A slide's ball screw is held endwise in this plate, which also carries the motor's adapter. z runs outward from the base's end face, x from its centre line, y from its underside, in mm.
- Base: M5 threads at (±38.5, 56) and (±37, 6); 4 mm dowels at (±28, 6), standing out 4. Only the base may touch the bed.
- Screw axis: (0, 52). Two bearings, 28 across, fill z 3 to 19; a 17 mm spacer turns inside z 3.
- Retainer: 45.9 across, z 20.6 to 24.6, four M3 on a 36 circle; its nose, 27.6 across, reaches in to z 19 and clamps the bearings.
- Adapter: face at z 27, 46 spigot 2 deep, four M4 on a 70 circle at 45°, one 4 mm dowel at (14, 28).
- Stop pad: 48 by 8 pocket, 4 deep, at y 27.5.
- Cover: at y 85, two M4, 31 apart, z 12.
- Stall load: 2,150 N along the screw.
- 300 a year.

The bearing seat and the adapter's register must share one axis, so both are bored in one set-up from the outer side. Milled 6061-T6 suits that at 300 a year.

The bearings stand against a shoulder 3 mm thick with a 23 mm hole. It touches only their outer rings and lets the spacer turn. The stall load shears it over π x 28 x 3 = 264 mm², at 8 MPa. Beyond the seat, a 46 mm register 7 deep takes first the retainer and then the adapter's spigot.

That stack needs 27 mm, but only behind the adapter. The plate is therefore 24 thick with a 58 mm square pad 3 high. One dowel meets a close hole and the other a slot, so their pitch cannot jam. The M5 heads sink 6 mm, and the lower edge stays 0.5 clear of the bed.

The model, in CadQuery:

```python
"""Motor plate."""

import math
import cadquery as cq

WIDTH = 88
PLATE_H = 85
MOTOR_T = 24
PLATE_LIFT = 0.5  # the plates clear the bed, so that the base alone bears on it
AXIS_Z = 52
EDGE = 0.5
PITCH = {3: 0.5, 4: 0.7, 5: 0.8, 6: 1}
CLEAR = {3: 3.4, 4: 4.5, 5: 5.5}
CBORE_D, CBORE_H = 9, 6  # for M5 cap screws
DOWEL_L = 10
DOWEL_IN = 6
DOWEL_DRILL, DOWEL_TIGHT, DOWEL_SLIP, DOWEL_SLOT = 3.8, 3.98, 4.04, 5  # the base's two dowels meet a hole and a slot
PLATE_SCREWS = [(side * y, z) for y, z in ((38.5, 56), (37, 6)) for side in (-1, 1)]
PLATE_DOWELS = [(side * 28, 6) for side in (-1, 1)]  # in the base's end face
COVER_SCREW_SPAN = 31
MOTOR_PCD = 70
ADAPTER_DOWEL = (14, -24)
PAD, PAD_R, PAD_H = 58, 3, 3  # on the motor plate, behind the flange
REGISTER_D = 46
REGISTER_H = 7
THRUST_D = 28
SHOULDER_T, SHOULDER_D = 3, 23
RETAINER_PCD = 36
STOP_L = 48
STOP_W = 8
STOP_Z = 27.5
STOP_IN = 4
COVER_DEPTH = (9.5, 12)
ADAPTER_DEPTH = (11, 14)
RETAINER_DEPTH = (7, 9)
DOWEL_DEPTH = (DOWEL_IN + 0.5, DOWEL_IN + 2)
SLIP_DEPTH = (DOWEL_L - DOWEL_IN + 1, DOWEL_L - DOWEL_IN + 2.5)
PAD_TOP = MOTOR_T + PAD_H


def circle(diameter, angles, centre=(0, 0)):
    return [(centre[0] + diameter / 2 * math.cos(math.radians(a)), centre[1] + diameter / 2 * math.sin(math.radians(a))) for a in angles]


RETAINER_SCREWS = circle(RETAINER_PCD, range(0, 360, 90))
MOTOR_SCREWS = circle(MOTOR_PCD, range(45, 360, 90))
ADAPTER_SCREWS = MOTOR_SCREWS  # in line with the M5 holes for the motor in the adapter's other flange, so that a straight 3 mm key reaches each screw through their 4.2 core


def spots(workplane, points, room):
    """The same room at each of the points on a workplane."""
    return workplane.pushPoints(points).eachpoint(lambda loc: room.val().moved(loc), True)


def blind_hole(size, drill, depths):
    """The room of a blind hole below z = 0: thread or seat at full size, then the drill with its 118 degree point."""
    full, deep = depths
    tip = deep + drill / 2 * math.tan(math.radians(31))
    return (
        cq.Workplane("XZ")
        .polyline([(0, 0), (size / 2, 0), (size / 2, -full), (drill / 2, -full), (drill / 2, -deep), (0, -tip)])
        .close()
        .revolve(360, (0, 0, 0), (0, 1, 0))
    )


def tapped_hole(size, depths):
    return blind_hole(size, size - PITCH[size], depths)


def reamed_hole(size, depths):
    return blind_hole(size, DOWEL_DRILL, depths)


def dowel_sockets(hole, slot):
    """The room for a pair of dowels above z = 0: a hole that locates, and a slot toward it that takes up their pitch."""
    socket = reamed_hole(DOWEL_SLIP, SLIP_DEPTH).rotate((0, 0, 0), (1, 0, 0), 180).translate((*hole, 0))
    angle = 90 * (hole[0] == slot[0])
    return socket.union(cq.Workplane("XY", origin=(*slot, 0)).slot2D(DOWEL_SLOT, DOWEL_SLIP, angle).extrude(SLIP_DEPTH[0]))


def rims(part, diameter, *heights):
    """The round edges of that diameter at those heights."""
    return [
        e
        for e in part.edges("%CIRCLE").vals()
        if abs(2 * e.radius() - diameter) < 1e-3 and any(abs(e.Center().z - z) < 1e-3 for z in heights)
    ]


def end_plate(thickness):
    """The plate before its dowel holes, pad and bores. The inner face lies on z = 0, and y = 0 is the underside of the base."""
    plate = (
        cq.Workplane("XY", origin=(0, PLATE_LIFT, 0))
        .box(WIDTH, PLATE_H - PLATE_LIFT, thickness, centered=(True, False, False))
        .faces("<Z or >Z")
        .edges()
        .chamfer(EDGE)
        .faces(">Z")
        .workplane(origin=(0, 0, 0))
        .pushPoints(PLATE_SCREWS)
        .cboreHole(CLEAR[5], CBORE_D, CBORE_H)
    )
    plate = plate.cut(cq.Workplane("XY", origin=(0, STOP_Z, 0)).slot2D(STOP_L, STOP_W).extrude(STOP_IN))
    mouth = cq.selectors.BoxSelector(
        (-STOP_L / 2 - 1, STOP_Z - STOP_W / 2 - 1, -0.1),
        (STOP_L / 2 + 1, STOP_Z + STOP_W / 2 + 1, 0.1),
    )
    plate = plate.edges(mouth).chamfer(EDGE)
    top = cq.Workplane("ZX", origin=(0, PLATE_H, thickness / 2))
    cover_screws = [(0, side * COVER_SCREW_SPAN / 2) for side in (-1, 1)]
    return plate.cut(spots(top, cover_screws, tapped_hole(4, COVER_DEPTH)))


plate = end_plate(MOTOR_T).cut(dowel_sockets(*PLATE_DOWELS))
pad = (
    cq.Workplane("XY", origin=(0, AXIS_Z, MOTOR_T))
    .rect(PAD, PAD)
    .extrude(PAD_H)
    .edges("|Z")
    .fillet(PAD_R)
)
plate = plate.union(pad)

for diameter, depth in (
    (REGISTER_D, REGISTER_H),
    (THRUST_D, PAD_TOP - SHOULDER_T),  # 28 H7, for the 7001 pair
    (SHOULDER_D, None),
):
    plate = plate.faces(">Z").workplane(origin=(0, AXIS_Z, 0)).hole(diameter, depth)
plate = plate.newObject(rims(plate, REGISTER_D, PAD_TOP) + rims(plate, THRUST_D, PAD_TOP - REGISTER_H)).chamfer(EDGE)

pad_face = cq.Workplane("XY", origin=(0, AXIS_Z, PAD_TOP))
register_face = cq.Workplane("XY", origin=(0, AXIS_Z, PAD_TOP - REGISTER_H))
plate = (
    plate.cut(spots(pad_face, ADAPTER_SCREWS, tapped_hole(4, ADAPTER_DEPTH)))
    .cut(spots(pad_face, [ADAPTER_DOWEL], reamed_hole(DOWEL_TIGHT, DOWEL_DEPTH)))
    .cut(spots(register_face, RETAINER_SCREWS, tapped_hole(3, RETAINER_DEPTH)))
)

result = plate
```
